Needed: the piece that holds a rotating hose connection down on the neck of a pool cleaner, and turns with it. It is fitted from inside the neck. Heights are from the neck's top rim.

- Neck: bore 32.6 mm through a lip that reaches down to −2.4 mm. Below the lip there is room 35.8 mm across.
- A loose washer, 32.7 mm inside, lies on the rim and is 2 mm thick.
- Hose connection: stands on the washer. It has a 31.1 mm hole through a ledge from 2 to 4.4 mm, and a 32.8 mm bore above.
- The water's passage stays at least 24 mm wide.
- It holds when the drained cleaner hangs on its hose, about 30 N.
- It turns freely in sandy, chlorinated water.
- Quantity: 40,000 a year, assembled by hand without tools.

Three diameters do the work. A 35 mm flange catches under the neck's lip with 0.3 mm of play in height. A 32.2 mm journal turns in the 32.6 mm bore. A 31 mm spigot passes through the ledge and ends in a hook of four catches, 31.9 mm across.

The hook has to squeeze through a 31.1 mm hole, which presses it in by 0.4 mm. Acetal takes that once and slides well when wet. A ramp 2 mm high leads the hook in, and its flat underside holds afterwards. Whether it holds the hanging cleaner is to be tested.

A ring with a closed hook can't be pushed home by hand. On a 1.7 mm wall, such a hook resists the squeeze with about 10 N per millimetre of rim, 950 N in all. On the ramp's 20°, with friction of 0.2, that takes a push of some 600 N, where thumbs give about 100 N. So the hook is cut down to four catches 6 mm wide, with the rim between them left at 31 mm. Two slits, 1.5 mm wide, free each catch from the top edge down to 3 mm above the ring's foot. This leaves each catch on a finger 2.1 mm thick along the journal and 1.5 mm along the spigot. A finger bends by the 0.4 mm with about 31 N, and with 2.6% strain at its root at most. The push is then 4 × 31 N × 0.62, about 80 N.

The ring is moulded, parted through its axis so that the hook and flange come free, with one side core for the bore and the slits. The core leaves at the hook's end, so both widen that way. The bore is 27.8 mm at its narrowest, above the 24 mm asked.

The part in build123d (millimetres):

```python
"""Swivel ring. Comes up through the neck, in which it turns, and snaps into the hose connection.
z = 0 is the flange's underside, 5.1 mm below the neck's top rim."""

from build123d import *

WALL = 2.4
NECK_Z = 58
SPIGOT_D = 31
SWIVEL_Z = 60
RING_Z, JOURNAL_D = NECK_Z - 2 * WALL - 0.3, 32.2
CATCH_W, SLIT_W, SLIT_FOOT_Z = 6, 1.5, 3  # four catches, each on a finger between two slits

spigot, journal, shoulder = SPIGOT_D / 2, JOURNAL_D / 2, SWIVEL_Z - RING_Z - 0.05
catch = shoulder + WALL + 0.1
with BuildPart() as ring:
    with BuildSketch(Plane.XZ):
        Polygon((spigot - 1.6, 0), (journal + 1.4, 0), (journal + 1.4, WALL - 0.12), (journal, WALL), (journal, shoulder), (spigot, shoulder), (spigot, catch), (spigot + 0.45, catch), (spigot + 0.45, catch + 1),
                (spigot - 0.3, catch + 3), (spigot - 1.4, catch + 3), align=None)
    revolve(axis=Axis.Z)

    # Between the catches the rim is as wide as the spigot
    with BuildSketch(Plane.XY.offset(catch)):
        Circle(journal + 1)
        Circle(spigot, mode=Mode.SUBTRACT)
        Rectangle(40, CATCH_W + SLIT_W, mode=Mode.SUBTRACT)
        Rectangle(CATCH_W + SLIT_W, 40, mode=Mode.SUBTRACT)
    extrude(amount=4, mode=Mode.SUBTRACT)

    # Each pair of slits frees two opposite fingers, and widens a little toward the hook's end for the core
    for plane in (Plane.XZ, Plane.YZ):
        with BuildSketch(plane):
            for middle in (-(CATCH_W + SLIT_W) / 2, (CATCH_W + SLIT_W) / 2):
                Polygon((middle - SLIT_W / 2, SLIT_FOOT_Z), (middle + SLIT_W / 2, SLIT_FOOT_Z),
                        (middle + SLIT_W / 2 + 0.1, catch + 4), (middle - SLIT_W / 2 - 0.1, catch + 4), align=None)
        extrude(amount=20, both=True, mode=Mode.SUBTRACT)

result = ring.part
```
